- Lower half of an air filter on top of a solvent bottle cap. Air passes down through a membrane and out of this part into a valve.
- Datum: underside of the filter's disc, heights upward.
- Membrane: Ø25 x 0.2, PTFE on a PP backing; sealed all round, at least 20 mm open, supported against suction of up to 10 kPa.
- Cover: Ø29.6, its skirt lands at 2.2. Skirt bore Ø27.7 to 2.5, then Ø27.3 from 2.6 to 3.6. An inner ring, Ø25.2, reaches down to 2.4. Permanent airtight joint.
- Valve: female Luer lock, mouth Ø4.3 at -2.3, 6% taper, 8 deep, lugs 7.78 across. The valve's body begins at -8.7.
- Two tubes rise 12 mm from the axis and bend out round the filter, so stay within Ø33.
- Locked by hand, 0.1 N·m. Replaced twice a year. 20,000 a year with new caps.

The membrane's backing is PP, so a PP base lets it be heat-sealed directly. The flat ledge for this is at 2.0, from the Ø22 opening out to a Ø25.4 pocket.

Suction pulls the membrane down. Twelve radial ribs, 0.8 wide and 0.5 high, carry it, and air runs between them to the 2.2 bore.

A wall outside the pocket, Ø27.6 and rising to 3.3, is 0.3 larger than the cover's Ø27.3 bore. Ultrasonics shear the two together over 0.7 mm of height until the skirt lands. The disc is Ø29.6, which keeps the tubes' detour small.

Underneath is a male Luer lock: cone tip Ø3.95, standing 2.2 past a 6.5 mm sleeve, so the sleeve ends clear of the valve's body. The part is injection moulded. The lock thread comes from a loose core, unscrewed afterwards, and four ribs on the Ø10.4 sleeve give grip for that.

The part in build123d (millimetres):

```python
"""Filter base."""

from math import asin, pi, radians, tan
from build123d import *

DRAFT = tan(radians(0.6))
LUER_TAPER = 0.06
LUER_TIP = 3.95
LOCK_D, LOCK_CREST, LOCK_LEAD, LOCK_LAND = 8, 7, 5, 0.35  # Luer lock thread, two starts; width of its crest
LOCK_DEPTH, LOCK_PROUD = 6.5, 2.2  # the collar's depth; the cone stands past it
LUG_W = 3
LUG_T = 1.2
LUER_IN = 6.4  # the cones meet 5.8 in, and the lock draws them this far: wedged 0.03 tight
LUG_MID = LUG_T - LOCK_LEAD * asin(LUG_W / LOCK_CREST) / (2 * pi)
FLANK = tan(radians(30))
AIR_BORE = 2.2
FILTER_D = 29.6
FILTER_SEAM = 2.2
FILTER_EDGE = 0.4
SLEEVE_D = 10.4
SLEEVE_RIBS = 4
SLEEVE_RIB_D = 11.1
SLEEVE_RIB_W = 0.8
RIDGE_D, RIDGE_W, RIDGE_H = 20, 0.8, 0.3
MEMBRANE_Z = 2
POCKET_D = 25.4
OPEN_D = 22
PLATE_T, SPOKES, SPOKE_W, SPOKE_R = 1.5, 12, 0.8, 3.5
WALL_D = 27.6
WALL_Z = 3.3


def turned(*corners, mode=Mode.ADD):
    """Revolves an outline of (diameter, z) or (diameter, z, corner radius) about Z."""
    with BuildSketch(Plane.XZ) as outline:
        Polygon(*[(c[0] / 2, c[1]) for c in corners], align=None)
        for d, z, radius in (c for c in corners if len(c) == 3):
            fillet(outline.vertices().sort_by_distance((d / 2, z, 0))[0], radius)
    revolve(outline.sketch, Axis.Z, mode=mode)


def helix(d, lead, z, width, depth):
    """One turn of a 60 degree thread form, from its base at diameter d inward."""
    with BuildPart() as turn:
        with BuildSketch(Plane.XZ), Locations((d / 2, z)):
            Trapezoid(width, depth, 60, rotation=90, align=(Align.CENTER, Align.MIN))
        sweep(path=Edge.make_helix(lead, lead, d / 2), is_frenet=True)
    return turn.part


def male_luer_lock():
    """Cone and two-start thread, hanging from the floor of their collar; lugs on Y lock in it."""
    tip, depth = -LOCK_DEPTH - LOCK_PROUD, (LOCK_D + 0.2 - LOCK_CREST) / 2
    bearing = tip + LUER_IN - LUG_MID - LOCK_LAND / 2
    with BuildPart() as lock:
        with PolarLocations(0, 2, 90), Locations((0, 0, -LOCK_LEAD), (0, 0, 0)):
            add(helix(LOCK_D + 0.2, LOCK_LEAD, bearing, LOCK_LAND + 2 * FLANK * depth, depth))
        turned((0, 0), (LOCK_D + 1, 0), (LOCK_D + 1, 0.4 - LOCK_DEPTH), (0, 0.4 - LOCK_DEPTH), mode=Mode.INTERSECT)
        root = LUER_TIP - LUER_TAPER * tip
        turned((0, 0.3), (root + 1.2, 0.3), (root + 1.2, 0), (root, 0, 0.4), (LUER_TIP, tip, 0.2), (0, tip))
    return lock.part


lean = 2 * DRAFT * LOCK_DEPTH
with BuildPart() as base:
    with BuildSketch(Plane.XY), PolarLocations(SLEEVE_RIB_D / 2, SLEEVE_RIBS, 45):  # also the grip for unscrewing its core
        Rectangle(1, SLEEVE_RIB_W, align=(Align.MAX, Align.CENTER))
    extrude(amount=0.8 - LOCK_DEPTH, taper=0.6)
    turned((0, 0), (LOCK_D, 0), (LOCK_D, 0.3 - LOCK_DEPTH), (LOCK_D + 0.6, -LOCK_DEPTH),
           (SLEEVE_D - lean, -LOCK_DEPTH, 0.3), (SLEEVE_D, 0, 0.3), (FILTER_D - 0.3, 0, FILTER_EDGE),
           (FILTER_D, FILTER_SEAM), (WALL_D, FILTER_SEAM), (WALL_D, WALL_Z), (POCKET_D, WALL_Z), (POCKET_D, MEMBRANE_Z),
           (OPEN_D, MEMBRANE_Z), (OPEN_D, PLATE_T), (0, PLATE_T))
    turned((RIDGE_D - 2 * RIDGE_W, 0), (RIDGE_D - 2 * RIDGE_W + 0.3, -RIDGE_H), (RIDGE_D, -RIDGE_H), (RIDGE_D + 0.3, 0))
    with BuildSketch(Plane.XY.offset(PLATE_T)), PolarLocations(SPOKE_R, SPOKES):
        Rectangle(OPEN_D / 2 - SPOKE_R + 0.5, SPOKE_W, align=(Align.MIN, Align.CENTER))
    extrude(amount=MEMBRANE_Z - PLATE_T)
    add(male_luer_lock())
    Hole(AIR_BORE / 2)

result = base.part
```
